Just above the foot of a prosthetic leg, a slit sleeve 34 mm across and 17 mm long must be squeezed onto the leg's tube so that the foot neither turns nor slips off; body weight passes through the tube's end, but toe-off bends the joint with 125 N m, and a swinging foot and shoe pull with about 30 N. The same part carries a light plastic heel cover, whose 7 mm shelf lies against its underside with two 3.4 mm holes, 29.5 and 35.5 mm behind the tube's axis and 5.5 mm to one side. The covers leave 46 mm from side to side, rain and road dirt get in, clinics must be able to undo it, and 150 are used a year.

A split ring with one screw does the squeezing and comes off with a hex key. It is milled from 6061 and anodised; whether it holds the sleeve tight under 125 N m is to be tested.

The ring is 41 mm across, which leaves 3.5 mm of wall round the sleeve and 2.5 mm to the covers on each side. It is 17 mm high, to grip the sleeve over its full length. It goes on from above, so the sleeve enters at the underside, and the bore has its 0.3 mm lead-in there; at the top it would guide nothing.

A 2 mm slit opens to the rear between two lugs. An M5 screw crosses it 22 mm behind the axis, through a clear hole in one lug and into 9 mm of thread in the other, so no loose nut is needed. Where the lugs meet the ring, a 3.2 mm radius leaves room for the cutter.

The threaded lug runs on to 39 mm behind the axis as an arm. Two M3 threads in its underside, 6 mm deep, hold the heel cover, so that needs no bracket of its own.

The model, in build123d:

```python
"""Ankle clamp. Squeezes the sleeve of the lower adapter on the tube, and carries the heel fin on its arm."""

import math
from build123d import *

LEAD_IN = 0.3
PITCH = {3: 0.5, 4: 0.7, 5: 0.8, 6: 1, 8: 1.25}
CLEAR = {3: 3.4, 4: 4.5, 5: 5.5, 6: 6.6}
SLEEVE_D = 34
CLAMP_R = 20.5
CLAMP_H = 17
CLAMP_SCREW_X = 22
CLAMP_LUG = 27.5
CLAMP_SLIT = 2
CLAMP_FILLET = 3.2
ANKLE_LUGS, FIN_ARM, FIN_SCREWS = (-16, 10), -39, [(-29.5, 5.5), (-35.5, 5.5)]
LOW, HIGH = (Align.CENTER, Align.CENTER, Align.MIN), (Align.CENTER, Align.CENTER, Align.MAX)


def facing(point, way):
    """A place at the point whose z axis looks that way."""
    return Plane(origin=point, z_dir=way).location


def tapped(size, depth):
    """A blind thread below z = 0, with its core hole two pitches deeper."""
    with BuildPart(mode=Mode.PRIVATE) as hole:
        Cylinder(size / 2, depth, align=HIGH)
        Cylinder((size - PITCH[size]) / 2, depth + 2 * PITCH[size], align=HIGH)
    return hole.part


def seat(diameter, depth):
    """A reamed or bored seat with its lead-in below z = 0."""
    with BuildPart(mode=Mode.PRIVATE) as hole:
        Cylinder(diameter / 2, depth, align=HIGH)
        Cone(diameter / 2, diameter / 2 + LEAD_IN, LEAD_IN, align=HIGH)
    return hole.part


def cut(tool, places):
    with Locations(*places):
        add(tool, mode=Mode.SUBTRACT)


def round_clamp(outline):
    """Leaves the cutter's radius where the lugs meet the ring."""
    fillet(outline.vertices().filter_by(lambda v: abs(math.hypot(v.X, v.Y) - CLAMP_R) < 0.01 and abs(v.Y) > 1), CLAMP_FILLET)


def clamp_bore(lug_x, near, far):
    """Bore, slit and screw hole of a tube clamp whose lugs lie at lug_x."""
    with Locations(facing((0, 0, 0), (0, 0, -1))):  # the sleeve enters at the underside
        add(seat(SLEEVE_D, CLAMP_H), mode=Mode.SUBTRACT)
    with Locations((lug_x, 0, 0)):
        Box(12, CLAMP_SLIT, CLAMP_H, align=LOW, mode=Mode.SUBTRACT)
    with Locations(facing((lug_x, 0, CLAMP_H / 2), (0, 1, 0))):
        Cylinder(CLEAR[5] / 2, -near, align=HIGH, mode=Mode.SUBTRACT)
        Cylinder(5 / 2, far + CLAMP_FILLET, align=LOW, mode=Mode.SUBTRACT)


near, far = ANKLE_LUGS
with BuildPart() as clamp:
    with BuildSketch() as outline:
        Circle(CLAMP_R)
        Polygon((0, near), (0, far), (FIN_ARM, far), (FIN_ARM, CLAMP_SLIT / 2), (-CLAMP_LUG, CLAMP_SLIT / 2), (-CLAMP_LUG, near), align=None)
        round_clamp(outline)
    extrude(amount=CLAMP_H)
    clamp_bore(-CLAMP_SCREW_X, near, far)
    cut(tapped(3, 6), [facing((x, y, 0), (0, 0, -1)) for x, y in FIN_SCREWS])

result = clamp.part
```
